- The part carries a bevel gearbox and its motor under the steel deck of a machine base.
- Datum: the deck's underside, which is flat and weldable. The gearbox is a 90 mm cube whose shaft axis must lie 92 mm below it.
- Four M8 bolts come up through the gearbox on a 70 mm square and stand 20 mm out of its top face.
- A hatch opening in the deck begins 60 mm from the gearbox's centre on the motor's side.
- Load: 7.3 kg in all. The 4 kg motor's centre is about 180 mm to one side. Drive torque is 3.2 N m.
- Closed, dry space inside the base.
- Ten are needed a year.

The gearbox's top face lies 92 - 45 = 47 mm under the deck, so something solid has to fill that height and hold four threads. A block of S235 sawn to 100 x 100 x 47 mm does both and welds straight to the deck. A bracket bent from sheet would be too thin for the threads and need weld nuts.

The side of 100 mm leaves 15 mm from each thread's centre to the edge and stays 10 mm clear of the hatch.

The M8 threads are 22 mm deep for bolts that reach in 20 mm. They are blind: the drill stops about 21 mm short of the welded face. The motor's overhang makes only 7 N m, so the size follows from height and threads, not strength. The holes are drilled in a jig.

CAD program (CadQuery, mm):

```python
"""Drive pad, the way up that it is built in. z = 0 is the face that the gearbox is bolted to; the deck's underside lies on the top face, at z = 47."""

import math
import cadquery as cq

PITCH = {3: 0.5, 4: 0.7, 5: 0.8, 6: 1, 8: 1.25, 10: 1.5, 12: 1.75, 16: 2}
DRILL_POINT = 0.3  # height of a 118 degree point over its diameter


def tapped(size, depth):
    """A blind tapped hole that runs up from the origin, with the end of its pilot drill."""
    pitch = PITCH[size]
    small = math.ceil(round(10 * (size - pitch), 3)) / 10
    deep = depth + 1.6 * pitch
    return (
        cq.Workplane("XZ")
        .polyline([
            (0, 0),
            (size / 2, 0),
            (size / 2, depth),
            (small / 2, depth),
            (small / 2, deep),
            (0, deep + DRILL_POINT * small),
        ])
        .close()
        .revolve(360, (0, 0), (0, 1))
    )


DECK_Z = 205  # height of the deck's milled seats above the floor
HEAVY = 25
MILL_STOCK = 2  # comes off each seat of a weldment after welding
DECK_TOP = DECK_Z + MILL_STOCK
BEVEL_CUBE = 90
BEVEL_HOLES = 70
BASE_WALL_H = DECK_TOP - HEAVY
LINE_Z = 90
PAD_H = BASE_WALL_H - LINE_Z - BEVEL_CUBE / 2
PAD_SIDE = 100

hole = tapped(8, 22).val()
PAD_HOLES = (
    cq.Workplane("XY")
    .rarray(BEVEL_HOLES, BEVEL_HOLES, 2, 2)
    .eachpoint(lambda loc: hole.moved(loc))
)

result = (
    cq.Workplane("XY")
    .box(PAD_SIDE, PAD_SIDE, PAD_H, centered=(True, True, False))
    .cut(PAD_HOLES)
)
```
